- Drives a motor drawer through a rack; 170 mm of travel.
- Datum: the stepper's mounting face, shaft upward.
- Shaft: 5 mm, 20 mm long, with a flat 2 mm from its axis from 3 mm up. The motor's pilot stands 1.6 mm high.
- Deck: 2 mm sheet from 10 to 12 mm, with a 16 mm hole round the shaft. The pinion goes in from above, after the motor is mounted.
- Rack: acetal, module 1, 20° pressure angle, from 16 to 22 mm. Its pitch line can be set 9 to 11 mm from the shaft.
- The tray's underside passes at 22 mm.
- Torque 0.14 N m; the drawer may push a hand with no more than 20 N.
- Spills land on the deck and should not drip on the motor.
- Quantity: 1,500 a year.

The hand in the drawer's way sets the lower limit of the radius: 0.14 / 20 = 0.007 m, or 7 mm. Twenty teeth of module 1 give 10 mm, so the push is 14 N. That is also the middle of the rack's setting range, and enough teeth to avoid undercut.

The teeth are 6.5 mm wide and end 0.5 mm under the tray. They overlap the rack by 5.5 mm, where 14 / (5.5 x 1 x 0.32) gives 8 MPa at the root, little for brass. C360 cuts cleanly and does not rust. Each tooth is 0.08 mm thinner for backlash.

Below them a hub 12 mm long reaches through the deck. It puts the M3 set screw 6.5 mm above the motor's face, in the open gap under the deck, where a key gets at it from the side. At 14 mm across, the hub passes the hole and is smaller than the 17.5 mm root circle, so the hob runs out freely. The teeth, 22 mm across, roof the hole against falling drops.

That alone would not keep the motor dry, for a spill that runs along the deck would drip through a hole without a rim. The deck's designer is therefore asked for a tube sealed into the hole, 15 mm inside, 16 mm outside and 4 mm long. It stands 2 mm above the deck, 1 mm below the teeth, and clears the hub by 0.5 mm all round. Drops from between the teeth fall outside it, for the root circle is 1.5 mm wider. An open bore would leak too, for the shaft's flat leaves a gap 0.5 mm deep right through the pinion. So the 1.5 mm of bore above the shaft's end is filled with silicone once the pinion is fitted, and wiped flush to clear the tray. It is a neutral-curing silicone, for the acetic kind attacks brass. The motor's four screws pass through the deck as well, under toothed washers that let water by, so the deck's designer is also asked for a bead of the same silicone round each head and washer once the screw is tight. The model below is of the pinion alone.

The part in build123d (millimetres):

```python
"""Pinion. z = 0 is the hub's lower end, 3 mm above the motor's mounting face."""

import math
from build123d import *

MODULE = 1
TEETH = 20
BACKLASH = 0.08
HUB_D = 14
HUB_L = 12
PINION_FACE = 6.5
SET_Z = 3.5
SHAFT_D = 5
PITCH_R = MODULE * TEETH / 2
SIDES = (-1, 1)
SIDE = {s: Rot(0, 90 * s, 0) for s in SIDES}
ON_FLOOR = (Align.CENTER, Align.CENTER, Align.MIN)

base, root, tip = PITCH_R * math.cos(math.radians(20)), PITCH_R - 1.25 * MODULE, PITCH_R + MODULE
involute = lambda r: math.sqrt((r / base) ** 2 - 1) - math.acos(base / r)
half = lambda r: (math.pi * MODULE / 2 - BACKLASH) / (2 * PITCH_R) + involute(PITCH_R) - involute(max(r, base))
flank = lambda s, radii: [(r * math.cos(half(r)), s * r * math.sin(half(r))) for r in radii]
with BuildSketch() as tooth:
    with BuildLine():
        for s in SIDES:
            Polyline((0, 0), *flank(s, [base]))
            Spline(flank(s, [base + (tip - base) * k / 4 for k in range(5)]))
        ThreePointArc(*flank(-1, [tip]), (tip, 0), *flank(1, [tip]))
    make_face()
with BuildPart() as pinion:
    Cylinder(HUB_D / 2, HUB_L, align=ON_FLOOR)
    with BuildSketch(Plane.XY.offset(HUB_L)):
        Circle(root)
        with PolarLocations(0, TEETH):
            add(tooth.sketch)
    extrude(amount=PINION_FACE)
    Hole(SHAFT_D / 2)  # once fitted, its top 1.5 mm is filled flush with neutral-curing silicone
    with Locations(Pos(0, 0, SET_Z) * SIDE[-1]):
        Cylinder(1.5, HUB_D, align=ON_FLOOR, mode=Mode.SUBTRACT)

result = pinion.part
```
